Each corner of a delivery robot's body shows a lit marker, and a part is wanted behind the skin to join lens and lamp. Take the middle of the lens's outer face as datum, with depth measured inward. The lens is flat, 15 x 66 x 3 mm with 3 mm corners, in a 15.6 x 66.6 mm opening. The skin's inner face is a vertical cylinder of 67 mm radius whose axis lies 69.6 mm deep. The lamp is a 16 x 84 mm board with LEDs every 10 mm and two holes 74 mm apart for 2.9 mm tapping screws; its lit face may lie 10 to 15 mm deep. Light must not leak into the body. The part carries only lens and board, outdoors, and 240 are needed a year.

A flat lens has to sit in a round corner, so this part makes the change between them. Its front is curved to the skin's 67 mm radius, which gives a broad face to bond. A flat pocket cut into that curve, 3 mm below the datum, supports the lens on a ledge about 2 mm wide.

Behind the ledge an 11 x 62 mm shaft leads the light forward and keeps it out of the body. The board screws to the back face at 13 mm depth. That puts the LEDs' board 10 mm behind the lens, equal to their spacing, so the spots run together.

The block is 25 x 84 mm. Its two 2.3 mm pilot holes are 9 mm deep and stop short of the bonded face. I print it in black PA12 powder: the curved face costs nothing extra and no mould is needed.

CAD program (build123d, mm):

```python
"""Marker holder. A light shaft behind the lens, bonded into the corner of a shell."""

from build123d import *

CORNER_R = 70
WALL = 3
MARKER_OPENING = (15.6, 66.6, 3)
PANE_T = 3
LAMP_PITCH = 74
LAMP_DEPTH = 13
PILOT = 2.3  # for a 2.9 tapping screw in plastics
Y = Vector(0, 1, 0)
Z = Vector(0, 0, 1)
ON_BASE = (Align.CENTER, Align.CENTER, Align.MIN)
CUT, KEEP = Mode.SUBTRACT, Mode.INTERSECT
SIDES = (1, -1)


def level(z):
    return Plane.XY.offset(z)


def at_height(points, z):
    return [(x, y, z) for x, y in points]


def bosses(d, starts, way, length, mode=Mode.ADD):
    with Locations(*[Plane(start, z_dir=way) for start in starts]):
        Cylinder(d / 2, length, align=ON_BASE, mode=mode)


def holes(d, starts, way, depth):
    bosses(d, starts, way, depth, CUT)


def oblong(width, height, radius=None, centre=(0, 0)):
    """A rounded rectangle; without a radius its ends are half round."""
    with BuildSketch() as sketch:
        with Locations(centre):
            if radius:
                RectangleRounded(width, height, radius)
            else:
                SlotOverall(max(width, height), min(width, height), rotation=90 * (height > width))
    return sketch.sketch


def pad(sketch, plane, amount, mode=Mode.ADD):
    extrude(plane * sketch, amount=amount, dir=plane.z_dir, mode=mode)


LAMP_SCREWS = [(0, side * LAMP_PITCH / 2) for side in SIDES]

with BuildPart() as holder:
    pad(oblong(25, LAMP_PITCH + 10, 3), level(-LAMP_DEPTH), LAMP_DEPTH)
    bosses(2 * (CORNER_R - WALL), [(0, -60, 0.4 - CORNER_R)], Y, 120, KEEP)
    pad(oblong(*MARKER_OPENING), level(-PANE_T), PANE_T, CUT)
    pad(oblong(11, 62, 2), level(-LAMP_DEPTH), LAMP_DEPTH, CUT)
    holes(PILOT, at_height(LAMP_SCREWS, -LAMP_DEPTH), Z, 9)

result = holder.part
```
